A removable leg has to be fixed under each corner of a welding table's frame. Design the piece that stays on the frame and receives it. The datum is the leg's axis, with x and y toward the outside of the corner.

Two steel tubes, 25 mm wide, meet above: their outer faces are at x = 52.5 and y = 52.5, and nothing may project past those. Your piece is welded to their undersides. From below, the leg brings a flat plate 94 mm square with four M10 screws at (±35, ±35), which stand 10 mm above it. Their ends must not touch the tubes.

The leg pushes up with 2.3 kN and can apply a bending moment of 320 Nm, an estimate. Tables are taken apart and moved, so the threads get reused. Number needed: 1200 a year.

Three of the four screws come up under the tubes, so there is no room for nuts and the piece itself has to be tapped. A 12 mm S355 plate gives each screw its 10 mm, one diameter of thread, and leaves 2 mm below the tubes.

The plate is 105 mm square and centred on the leg. Two edges are then flush with the tubes' outer faces, where they can be welded, and 12.5 mm of steel remains outside every thread. If the whole 320 Nm crossed the line of two threads, the section there, 85 x 12 mm, would see about 160 N/mm², less than half of yield.

The blank is laser cut with 5 mm corners and tumbled. The holes are then drilled and tapped, which gives a cleaner thread than a laser-cut bore.

The part in OpenSCAD (millimetres):

```openscad
// Corner mount.

$fn = 96;

// flush with the rails' outer faces
mount = 105;
mount_t = 12;
mount_pitch = 70;
mount_thread = 10;
plate_r = 5;

eps = 0.01;

// Evenly spaced places about zero.
function row(count, pitch) = [for (k = [0 : count - 1]) (k - (count - 1) / 2) * pitch];

module plate(length, width, thickness, r) {
    linear_extrude(thickness)
        offset(r)
            square([length - 2 * r, width - 2 * r], center = true);
}

difference() {
    plate(mount, mount, mount_t, plate_r);

    for (x = row(2, mount_pitch), y = row(2, mount_pitch))
        translate([x, y, -eps])
            cylinder(d = mount_thread, h = mount_t + 2 * eps);
}
```
